- Gives a driven robot wheel its grip on smooth classroom floors.
- The wheel must measure 76 mm over the tread, so that its shaft stands 38 mm above the floor.
- Datum: the rim's web face, z outward. The rim's seat runs from z = -13, where it is 59.4 mm across, to z = 13.5, where it is 60 mm. A 66 mm flange follows up to z = 16.
- It is fitted by hand and held without glue, as pupils replace it.
- Load 18 N. It drives with up to 0.5 N m before it slips, and the robot often turns on the spot.
- 10,000 a year.

Grip and hand fitting ask for soft, stretchy material. I use natural rubber, pressed and cured in a mould that parts on the crown.

The bore follows the rim but is 1.4 mm smaller in diameter, a stretch of about 2.4 %. That holds the tyre without glue and still lets it be pulled off. It also widens the moulded tread by about 1 mm, so the shaft's height under load is to be tested. A step in the bore goes round the flange, which stops the tyre from moving outward. Inward only the stretch and friction hold it.

The tread is crowned: 76 mm across in the middle and, before rounding, 69 mm at both edges. The wheel then stands on a narrow band at its middle, which scrubs less when the robot turns on the spot. At the crown the rubber is nearly 9 mm thick. Over the flange it thins to about 1.2 mm at the outer face, so the edges can't drop any lower. Both outer edges are rounded by 1.5 mm.

The part in OpenSCAD (millimetres):

```openscad
// Tyre.

$fn = 192;

WHEEL_R = 38;
RIM_IN = -13;  // the rim's end faces, from its web face
RIM_OUT = 16;
RIM_SEAT_R = 30;
RIM_FLANGE_R = 33;
RIM_FLANGE = 2.5;
TYRE_EDGE_R = 34.5;
TYRE_STRETCH = 0.7;
DRAFT = 0.6;
SLOPE = tan(DRAFT);
EDGE_FILLET = 1.5;

shoulder = RIM_OUT - RIM_FLANGE;
seat = RIM_SEAT_R - TYRE_STRETCH;
lip = RIM_FLANGE_R - TYRE_STRETCH;

// the tread's arc, through both edges and the crown
half = (RIM_OUT - RIM_IN) / 2;
mid = (RIM_IN + RIM_OUT) / 2;
bulge = WHEEL_R - TYRE_EDGE_R;
tread_r = (half * half + bulge * bulge) / (2 * bulge);
tread_x = WHEEL_R - tread_r;

// the edge fillets, tangent to the side faces and the tread
fillet_z = half - EDGE_FILLET;
fillet_dx = sqrt(pow(tread_r - EDGE_FILLET, 2) - fillet_z * fillet_z);
fillet_x = tread_x + fillet_dx;
fillet_a = atan2(fillet_z, fillet_dx);

TREAD_STEPS = 48;
FILLET_STEPS = 16;

function on_circle(x, y, r, a) = [x + r * cos(a), y + r * sin(a)];

module section() {
    polygon(concat(
        [
            [lip + 0.05, RIM_OUT],
            [lip, shoulder],
            [seat, shoulder],
            [seat - (shoulder - RIM_IN) * SLOPE, RIM_IN]
        ],
        [for (i = [0:FILLET_STEPS])
            on_circle(fillet_x, mid - fillet_z, EDGE_FILLET,
                      -90 + (90 - fillet_a) * i / FILLET_STEPS)],
        [for (i = [1:TREAD_STEPS - 1])
            on_circle(tread_x, mid, tread_r,
                      -fillet_a + 2 * fillet_a * i / TREAD_STEPS)],
        [for (i = [0:FILLET_STEPS])
            on_circle(fillet_x, mid + fillet_z, EDGE_FILLET,
                      fillet_a + (90 - fillet_a) * i / FILLET_STEPS)]
    ));
}

rotate_extrude()
    section();
```
